This tank feeds the dust sprays of a street sweeper. It rides in a body that tips 46° rearward. Datum: centre line, seat plane, and the rear face of the front posts.

- Hold at least 38 L below an overflow of 25 bore, in the front wall 210 above the seat.
- Rest on two rails, 140 to 180 from the centre line on each side.
- Fit within 200 to each side, 670 long and 270 high. Tipping actuators, posts and the litter hopper stand beyond.
- Be held by two straps, 30 wide and 2 thick, 80 to each side of the centre.
- Take fittings in 20 mm holes in the rear wall: outlet (0, 35), drain (40, 35), inlet (−30, 190) and level switch (−120, 50), as sideways and height. Leave them room to the rear.
- Withstand slosh, sun and hose filling.
- 150 a year.

A closed hollow body of this size, 150 times a year, points to rotomoulding. The tool is cheap and there is no seam to leak. HDPE takes knocks and can be spin-welded to its fittings.

The tank is 390 wide, 590 long and 265 high, with a 5 mm wall. It clears the actuators by 5 mm a side, and 5 mm above leaves room for the straps. From the floor to the overflow's lower edge are 192 mm: 380 × 580 × 192 gives 42 L.

Three grooves, 6 deep, run all round and stiffen the long flat walls. The long edges have 30 mm radii and the ends 20, so that the powder flows and the wall stays even. The outlet and drain sit low in the rear wall, the low end when the body tips.

The part in FreeCAD (millimetres):

```python
"""Tank. x: the sweeper's left, y: rearward, z: up. The centre line is x = 0, the seat plane z = 510, the rear face of the front posts y = 160."""

import FreeCAD as App
import Part
from FreeCAD import Vector

TANK_HALF = 195
TANK_Y = (200, 790)
TANK_Z = (510, 775)
TANK_WALL = 5
TANK_PORTS = {"Drain plug": (40, TANK_Y[1], 545), "Tank inlet": (-30, TANK_Y[1], 700), "Tank outlet": (0, TANK_Y[1], 545), "Level switch": (-120, TANK_Y[1], 560)}
PORT_D = 20
OVERFLOW_Z = 720
OVERFLOW_BORE = 25


def pane(size, radius, centre):
    """A rounded rectangle, upright across the y axis."""
    x, y = size[0] / 2, size[1] / 2
    a, b = x - radius, y - radius
    up = Vector(0, 0, 1)
    wire = Part.Wire([
        Part.makeLine(Vector(-a, -y, 0), Vector(a, -y, 0)),
        Part.makeCircle(radius, Vector(a, -b, 0), up, 270, 360),
        Part.makeLine(Vector(x, -b, 0), Vector(x, b, 0)),
        Part.makeCircle(radius, Vector(a, b, 0), up, 0, 90),
        Part.makeLine(Vector(a, y, 0), Vector(-a, y, 0)),
        Part.makeCircle(radius, Vector(-a, b, 0), up, 90, 180),
        Part.makeLine(Vector(-x, b, 0), Vector(-x, -b, 0)),
        Part.makeCircle(radius, Vector(-a, -b, 0), up, 180, 270),
    ])
    wire.Placement = App.Placement(centre, App.Rotation(Vector(1, 0, 0), 90))
    return wire


def tank_form(inset=0):
    """A rounded box with three stiffening grooves all round."""
    (y0, y1), (low, top) = TANK_Y, TANK_Z
    rows = [(y0 + inset, 0), *((y0 + (y1 - y0) * k / 4 + y, d) for k in (1, 2, 3) for y, d in ((-28, 0), (-8, 6), (8, 6), (28, 0))), (y1 - inset, 0)]
    sections = [pane((2 * (TANK_HALF - inset - d), top - low - 2 * (inset + d)), 30 - inset - d, Vector(0, y, (low + top) / 2)) for y, d in rows]
    form = Part.makeLoft(sections, True, True)
    ends = [e for e in form.Edges if e.CenterOfMass.y < y0 + inset + 0.01 or e.CenterOfMass.y > y1 - inset - 0.01]
    return form.makeFillet(20 - inset, ends)


tank = tank_form().cut(tank_form(TANK_WALL))
for x, y, z in TANK_PORTS.values():
    tank = tank.cut(Part.makeCylinder(PORT_D / 2, 20, Vector(x, y - 10, z), Vector(0, 1, 0)))
tank = tank.cut(Part.makeCylinder(OVERFLOW_BORE / 2, 20, Vector(0, TANK_Y[0] - 10, OVERFLOW_Z), Vector(0, 1, 0)))

result = tank
Part.show(result)
```
